In a robot's wrist this short shaft takes drive from a bevel gear at one end to a spur gear at the other, with up to 84 N m at peak and about 2,200 rpm, in grease. Counting from the outer face of the bevel gear, which is 15 mm long, there follow a 2 mm washer, two 12 mm wide angular contact bearings separated by a 27 mm spacer, and the spur gear with 19 mm of bore; all have 20 mm bores. The whole row must be clamped to preload the bearings, and the bevel gear's teeth push sideways with 3 kN about 19 mm outside the middle of the first bearing. The robots take 1,600 a year.

Clamping the row needs one fixed end and one adjustable one. A 25 mm head, 3 mm thick, stops the bevel gear, and an M8 thread in the far end takes a screw and washer that draw everything against it.

The 20 mm journal is 86 mm long while the row measures 87 mm. The washer therefore bears on the spur gear and never on the shaft's end, so the clamp always reaches the bearings.

Both gears sit tight on the shaft. A 6 mm key under each, 3.5 mm deep, backs up the fit. Counting only the 16.5 mm of section left at a key seat, 84 N m gives about 95 MPa in shear. Under the spur gear's seat the M8 thread leaves a wall of only 2.5 mm; reckoned as a tube 16.5 mm across with that wall at its thinnest, the shaft bears about 140 MPa there. The bevel gear's 3 kN bends the shaft to some 73 MPa at the first bearing. Tempered 42CrMo4 takes all three easily.

The shaft is turned, drilled, milled for its keys, and ground to k5 in one straight pass. No grinding wheel can cut a sharp corner between journal and head: a wheel with a 0.3 mm edge radius leaves as much there, which can hold the bevel gear up to 0.3 mm off the head. The wheel therefore runs out in a relief in the journal beside the head, 2 mm wide and 0.3 mm deep. Its corners are rounded by 0.2 mm, less than its depth, so that they stay clear of the gear's bore. The bevel gear keeps 13 mm of tight fit, and the relief lies beyond its load, where the shaft bears little but the clamp's pull.

The model, in CadQuery:

```python
"""Cross shaft. z runs from the head toward the spur gear; the bevel gear's outer face lies against the head at z = 24."""

import cadquery as cq

LEAD_IN = 0.6
PITCH = 1.25
TAP_RUN_OUT = 2.5  # pitches of drilled hole under a thread
KEY, KEY_DEPTH, SHORT_KEY = 6, 3.5, 14  # a gear's tight fit carries its torque, and the key backs it up
SPINDLE_JOURNAL = 20.01  # a journal is drawn in the middle of its band: 20 k5

HEAD_D, HEAD_Z0, HEAD_Z1 = 25, 21, 24
CROSS_END = 110
NECK_D, NECK_LENGTH, NECK_RADIUS = SPINDLE_JOURNAL - 0.6, 2, 0.2
CROSS_KEYS = [32, 101]
THREAD_D, THREAD_CORE, THREAD_DEPTH = 8, 6.8, 18

# A turned profile with its square outside corners broken
shaft = (
    cq.Workplane("XY", origin=(0, 0, HEAD_Z0))
    .circle(HEAD_D / 2)
    .extrude(HEAD_Z1 - HEAD_Z0)
    .edges("%CIRCLE")
    .chamfer(LEAD_IN)
    .faces(">Z")
    .workplane()
    .circle(SPINDLE_JOURNAL / 2)
    .extrude(CROSS_END - HEAD_Z1)
    .faces(">Z")
    .edges()
    .chamfer(LEAD_IN)
)

# the grinding wheel runs out here, beside the head
neck = (
    cq.Workplane("XY", origin=(0, 0, HEAD_Z1))
    .circle(NECK_D / 2 + 4)
    .circle(NECK_D / 2)
    .extrude(NECK_LENGTH)
    .edges(cq.selectors.RadiusNthSelector(0))
    .fillet(NECK_RADIUS)
)

# Key seats on the +x side, cut out past the journal
key_seats = (
    cq.Workplane("YZ", origin=(SPINDLE_JOURNAL / 2 - KEY_DEPTH, 0, 0))
    .pushPoints([(0, z) for z in CROSS_KEYS])
    .slot2D(SHORT_KEY, KEY, 90)
    .extrude(2 * KEY_DEPTH)
)

# Tapped hole in the end: the thread, with the drilled core running on below it
result = (
    shaft.cut(neck)
    .cut(key_seats)
    .faces(">Z")
    .workplane(origin=(0, 0, CROSS_END))
    .cboreHole(THREAD_CORE, THREAD_D, THREAD_DEPTH, THREAD_DEPTH + TAP_RUN_OUT * PITCH)
)
```
